Close the front of a horizontal boring spindle's bearing block against flood coolant and iron chips, with the shaft at 200 rpm or standing still, and press the front bearings home. Measured from the block's front face, the first outer ring lies about 12 mm down a 180 mm bore with a 1.5 mm lead-in; its face, 164 to 178 mm across, must be pressed so that the bearing stack, which varies from unit to unit, is squeezed by 0.02 mm, and six M10 threads lie on a 215 mm circle. The shaft's 267 mm nose flange turns 30 mm ahead of the block's face and limits the room, but six 18 mm holes through it, also on a 215 mm circle, let screws and their key pass; behind it come a 170 mm step back to 23 mm, then a 140 mm land for a 140 x 165 x 12 mm lip seal, while a 3 mm cord O-ring seals the block's bore, and 60 units are built a year.

Coolant must stay out even when no flange is spinning to throw it off, so the cap has barriers ahead of its seal. Coolant on the outside runs round an 8 mm deep drip groove and falls. What passes the 1 mm gap round the shaft's step drops into a 186 mm gutter and leaves by a 6 mm drain at the bottom.

The cap is turned from C45, with spigot and seal bore in one chucking to keep them concentric. Nothing slides on it, so it needs no hardening. The spigot's end is ground to suit each measured bearing stack, and its 168 mm bore keeps it on the outer ring. The O-ring groove's floor lies 2.3 mm from the block's bore, which squeezes the cord by 0.7 mm; the groove starts 3 mm in, past the lead-in. Counterbores 11 mm deep sink the 10 mm screw heads clear of the turning flange.

The model, in FreeCAD:

```python
"""Front cap."""

import math

import FreeCAD as App
import Part
from FreeCAD import Vector

FRONT_OD = 180
FRONT_SEAL = (140, 165, 12)
ABUTMENT_D = 168
SPIGOT_PLAY = 0.04
CAP_D = 264
FRONT_CAP_T = 29
DRIP_D, DRIP_FROM, DRIP_TO = 248, 15, 22
SPIGOT_L, CAP_CIRCLE, CAP_HOLE, CAP_CBORE, CAP_GRIP = 12, 215, 11, 18, 18
GLAND_DEPTH = 2.3
GLAND_W = 4
GLAND_FROM = 3
GAP = 1
FRONT_MAZE_D = 170
SEAL_WALL = 4
GUTTER_D, GUTTER_LIP, DRAIN_D = 186, 5, 6  # catches coolant before the front seal, and drains at the bottom


def outline(*corners):
    """(radius, z) points from (diameter, z) corners; a third number chamfers that corner."""
    spots, points = [Vector(c[0] / 2, 0, c[1]) for c in corners], []
    for k, (corner, spot) in enumerate(zip(corners, spots)):
        if len(corner) == 2:
            points.append(spot)
        else:
            points += [spot + (spots[j % len(spots)] - spot).normalize() * corner[2] for j in (k - 1, k + 1)]
    return points


def section(points):
    """Half section to revolve about z."""
    return Part.Face(Part.makePolygon(points + points[:1]))


def circle_of(diameter, count):
    angles = [math.radians(k * 360 / count) for k in range(count)]
    return [(diameter / 2 * math.cos(a), diameter / 2 * math.sin(a)) for a in angles]


CAP_HOLES = circle_of(CAP_CIRCLE, 6)


def cap_outline(seat, room, seal, maze, neck, floor, thick, rim, gutter):
    """A cap's half section: z = 0 lies on the housing, and the spigot points to -z."""
    spigot, gland, seal_floor = seat - SPIGOT_PLAY, seat - 2 * GLAND_DEPTH, floor - SEAL_WALL
    return outline(
        (room, -SPIGOT_L, 0.5), (spigot, -SPIGOT_L, 1), (spigot, -GLAND_FROM - GLAND_W), (gland, -GLAND_FROM - GLAND_W),
        (gland, -GLAND_FROM), (spigot, -GLAND_FROM), (spigot, 0), (CAP_D, 0, 0.5), *rim, (CAP_D, thick, 1),
        (maze + 2 * GAP, thick, 0.5), *gutter, (neck, floor), (neck, seal_floor), (seal[1], seal_floor),
        (seal[1], seal_floor - seal[2], 1), (room, seal_floor - seal[2]))


FRONT_FLOOR = DRIP_FROM
GUTTER_TO = FRONT_CAP_T - GUTTER_LIP
FRONT_CAP = (FRONT_OD, ABUTMENT_D, FRONT_SEAL, FRONT_MAZE_D, FRONT_SEAL[1] - 5, FRONT_FLOOR, FRONT_CAP_T)
DRIP_GROOVE = [(CAP_D, DRIP_FROM), (DRIP_D, DRIP_FROM), (DRIP_D, DRIP_TO), (CAP_D, DRIP_TO)]
GUTTER = [(FRONT_MAZE_D + 2 * GAP, GUTTER_TO), (GUTTER_D, GUTTER_TO), (GUTTER_D, FRONT_FLOOR)]
DRAIN_AT, DRAIN_L = Vector(0, -CAP_D / 2, (DRIP_FROM + DRIP_TO) / 2), (CAP_D - GUTTER_D) / 2 + 1


def cap(sizes, *grooves):
    thick = sizes[-1]
    part = section(cap_outline(*sizes, *grooves)).revolve(Vector(0, 0, 0), Vector(0, 0, 1), 360)
    for x, y in CAP_HOLES:
        part = part.cut(Part.makeCylinder(CAP_HOLE / 2, thick, Vector(x, y, 0)))
        part = part.cut(Part.makeCylinder(CAP_CBORE / 2, thick - CAP_GRIP, Vector(x, y, CAP_GRIP)))
    return part


blank = cap(FRONT_CAP, DRIP_GROOVE, GUTTER)
drain = Part.makeCylinder(DRAIN_D / 2, DRAIN_L, DRAIN_AT, Vector(0, 1, 0))

result = blank.cut(drain)
Part.show(result)
```
